A drone's arms plug into stubs on its body. This part keeps one arm in its stub, and a crew member works it with a gloved hand. It stays on the arm when the arm is off.

Along the arm's axis, from the stub's end outward:
- 0 to 11 mm: the stub's aluminium male thread, M45 × 1.5, greased.
- 11 to 15 mm: the arm's flange, 43 mm in diameter.
- Beyond 15 mm: the arm, 40 mm in diameter.
- 16.5 to 18.6 mm: a groove in the arm, 37.7 mm at its root, with a 1.5 mm O-ring that should add friction.
- From 33.7 mm: rivet heads on the arm.

The arm must go fully home before any thread engages. Other faces take the bending. The worst pull is the loaded aircraft hung by one arm, 230 N. Rain and dust get at it. Yearly need: 1,200.

With only 230 N to hold, grip and travel shape this part more than strength. It is turned and threaded from 6061-T6 tube and then anodised, which suits a greased thread worked outdoors.

It is 19.5 mm long. Pushed back to the rivet heads it moves 13.7 mm, so its thread stands clear of the stub's until the arm is home. The thread covers 10.5 of the stub's 11 mm, about seven turns. Behind it a relief of 45.4 mm clears the flange.

An inward lip with a 40.4 mm bore pulls on the flange's back. The contact ring is about 125 mm², so 230 N gives 2 MPa. The same lip squeezes the O-ring from 1.5 to 1.35 mm, 10 %, which resists loosening and still lets a hand turn it.

The outside is 51 mm, with 24 milled flutes 0.8 mm deep for gloves. They leave 2.2 mm of metal over the thread. The outer end tapers to 46 mm.

The model, in FreeCAD:

```python
"""Collar."""

import math

import FreeCAD as App
import Part
from FreeCAD import Vector

ARM_D = 40
COLLAR_THREAD = 45
FLANGE_BACK = 15
COLLAR_D, COLLAR_FROM, COLLAR_TO, COLLAR_RELIEF = 51, 0.5, 20, 11
COLLAR_LIP = ARM_D + 0.4  # it slides back over the arm to the rivets, so the arm goes home before the thread starts
COLLAR_OUT = [(COLLAR_D - 1, COLLAR_FROM), (COLLAR_D, COLLAR_FROM + 0.5), (COLLAR_D, COLLAR_TO - 3), (COLLAR_D - 5, COLLAR_TO)]
COLLAR_IN = [(COLLAR_THREAD, COLLAR_FROM), (COLLAR_THREAD, COLLAR_RELIEF), (COLLAR_THREAD + 0.4, COLLAR_RELIEF), (COLLAR_THREAD + 0.4, FLANGE_BACK),
             (COLLAR_LIP + 0.7, FLANGE_BACK), (COLLAR_LIP, FLANGE_BACK + 1), (COLLAR_LIP, COLLAR_TO - 0.5), (COLLAR_LIP + 0.6, COLLAR_TO)]
FLUTES, FLUTE_D, FLUTE_R, FLUTE_FROM = 24, 5, 27.2, 5


def half_section(outside, inside):
    """What is revolved about Z to give a turned piece."""
    points = [Vector(d / 2, 0, z) for d, z in outside + inside[::-1]]
    return Part.Face(Part.makePolygon(points + points[:1]))


collar = half_section(COLLAR_OUT, COLLAR_IN).revolve(Vector(0, 0, 0), Vector(0, 0, 1), 360)
flutes = []
for i in range(FLUTES):
    angle = 2 * math.pi * i / FLUTES
    base = Vector(FLUTE_R * math.cos(angle), FLUTE_R * math.sin(angle), FLUTE_FROM)
    flutes.append(Part.makeCylinder(FLUTE_D / 2, COLLAR_TO, base))
collar = collar.cut(flutes)

result = collar
Part.show(result)
```
